A charger's door, drawn from 1.5 mm sheet, hangs on two hinges at one edge and is held by a single lock halfway up the other. Its foam seal pushes outward all round with 0.25 N per mm, so the free corners tend to twist away. A crossbar near the top must stiffen the door against twist.

- Datum: the door's middle line, lower edge and the inner face of its skin.
- Two upright channels, 12 mm deep, stand on the skin. Their facing sides are 159 mm from the middle line and their tops are at 600 mm.
- A circuit board ends at 545 mm; the seal begins at 616.7 mm.
- People may lean on the door with 300 N.
- The door is washed and baked with this part in it, then stands outdoors.
- 2,000 a year.

An open section hardly resists twist, so I let the door's skin close it. A hat section with its brims welded to the skin makes a tube.

The crown is 40 mm wide and stands 12 mm deep. With the skin it encloses about 38.5 x 12 = 462 mm². Its torsion constant is 4 x 462² x 1.5 / 101 = 12,700 mm⁴. The same sheet left open would have about 90 mm⁴.

The depth equals that of the channels, so the ends land on their sides. At 317.8 mm the bar fits between them with 0.1 mm at each end. With brims of 10 mm it is 60 mm high and fits between board and seal.

Without openings the tube would be nearly shut in washing and baking. Two 6 mm holes in the crown vent it, but alone they would not drain it: with the door upright they begin 15.5 mm above the tube's floor, and about 10.5 x 15.5 x 318 mm³ = 52 ml of wash water could stand below them, with only slits at the ends to leave by. So both sides of the hat have a notch 6 x 6 mm at each end, in the flat between the bends, and the tube drains either way up. Over the 305.8 mm between the notches the sides are whole.

It is laser-cut and bent from 1.5 mm DC01. Whether the door bears a person's 300 N is to be tested.

CAD program (build123d, mm):

```python
"""Door brace. With the skin it makes a closed tube, which keeps the door from twisting.
The origin is the bar's middle on the skin's inner face: on the door's middle line, 578 mm above its lower edge. y points away from the skin, z up"""

import math
from build123d import *

T = 1.5  # cabinet sheet; every sheet is bent at an inner radius of its thickness
STIFFENER_X, STIFFENER = 179, (40, 12, 556)  # channels inside the door, beside hinges and lock
DOOR_BRACE = (40, 10)
DRAIN = 6  # length of the notches at the ends of both sides
RIGHT = (1, 0, 0)
REAR = (0, 1, 0)
UP = (0, 0, 1)
CUT = Mode.SUBTRACT


def across(axis, at=0):
    """The sketch plane square to an axis. Its coordinates are y, z for X; x, z for Y; x, y for Z."""
    return {"X": Plane.YZ.offset(at), "Y": Plane.XZ.offset(-at), "Z": Plane.XY.offset(at)}[axis]


def outline(corners):
    """A face with straight sides through corners (u, v) or (u, v, radius)."""
    ends, edges = [], []
    for k, corner in enumerate(corners):
        here, radius = Vector(*corner[:2]), corner[2] if len(corner) > 2 else 0
        back, ahead = ((Vector(*corners[i % len(corners)][:2]) - here).normalized() for i in (k - 1, k + 1))
        half = math.radians(back.get_angle(ahead)) / 2
        ends.append([here + way * (radius / math.tan(half)) for way in (back, ahead)])
        if radius:
            crown = here + (back + ahead).normalized() * (radius / math.sin(half) - radius)
            edges.append(Edge.make_three_point_arc(ends[-1][0], crown, ends[-1][1]))
    edges += [Edge.make_line(a[1], b[0]) for a, b in zip(ends, ends[1:] + ends[:1]) if (a[1] - b[0]).length > 1e-6]
    face = Face(Wire(edges))
    return face if face.normal_at().Z > 0 else -face


def folded(path, t, radius=None):
    """The section of a sheet that lies to the left of path and is bent at each corner."""
    radius, near, far = radius or t, [], []
    points = [Vector(*p) for p in path]
    ways = [(b - a).normalized() for a, b in zip(points, points[1:])]
    for point, a, b in zip(points, ways[:1] + ways, ways + ways[-1:]):
        other = point + Vector(-a.Y - b.Y, a.X + b.X) * (t / (1 + a.dot(b)))
        turn = a.cross(b).Z
        radii = (0, 0) if abs(turn) < 1e-9 else (radius + t, radius) if turn > 0 else (radius, radius + t)
        near.append((point.X, point.Y, radii[0]))
        far.append((other.X, other.Y, radii[1]))
    return outline(near + far[::-1])


def about(size, middle=0):
    return middle - size / 2, middle + size / 2


def prism(sketch, axis, span, mode=Mode.ADD, taper=0):
    """Extrudes a sketch along an axis, from span[0] to span[1]."""
    way = Vector({"X": RIGHT, "Y": REAR, "Z": UP}[axis]) * math.copysign(1, span[1] - span[0])
    faces = [across(axis, span[0]) * face for face in sketch.faces()]
    faces, length = [f if f.normal_at().dot(way) > 0 else -f for f in faces], abs(span[1] - span[0])
    if taper:  # drafted upright, so that its sides stay planes and cones
        seat = Plane(faces[0]).location
        drafted = Solid.extrude_taper(seat.inverse() * faces[0], (0, 0, length), taper)
        add(seat * (drafted if drafted.center().Z > 0 else drafted.mirror(Plane.XY)), mode=mode)
    else:
        extrude(faces, amount=length, dir=way, mode=mode)


def rods(axis, spots, d, span, mode=Mode.ADD, end_d=None):
    """Cylinders along an axis; with end_d, cones that have that diameter at span[1]."""
    with Locations(*[across(axis, sum(span) / 2).location * Pos(*spot) for spot in spots]):
        if end_d is None:
            Cylinder(d / 2, abs(span[1] - span[0]), mode=mode)
        else:
            low, high = (d, end_d) if (span[1] > span[0]) != (axis == "Y") else (end_d, d)
            Cone(low / 2, high / 2, abs(span[1] - span[0]), mode=mode)


def holes(axis, spots, d, span, end_d=None):
    rods(axis, spots, d, span, CUT, end_d)


(low, high), brim, (w, deep, _) = about(DOOR_BRACE[0]), DOOR_BRACE[1], STIFFENER
with BuildPart() as brace:
    ends = about(2 * STIFFENER_X - w - 0.2)
    prism(folded([(T, low - brim), (T, low), (deep, low), (deep, high), (T, high), (T, high + brim)], T), "X", ends)
    holes("Y", [(x, 0) for x in about(STIFFENER_X)], 6, (0, deep))  # vents
    with Locations([(x, deep / 2, 0) for x in ends]):  # drains, through both sides in the flat between their bends
        Box(2 * DRAIN, deep - 4 * T, high - low, mode=CUT)

result = brace.part
```
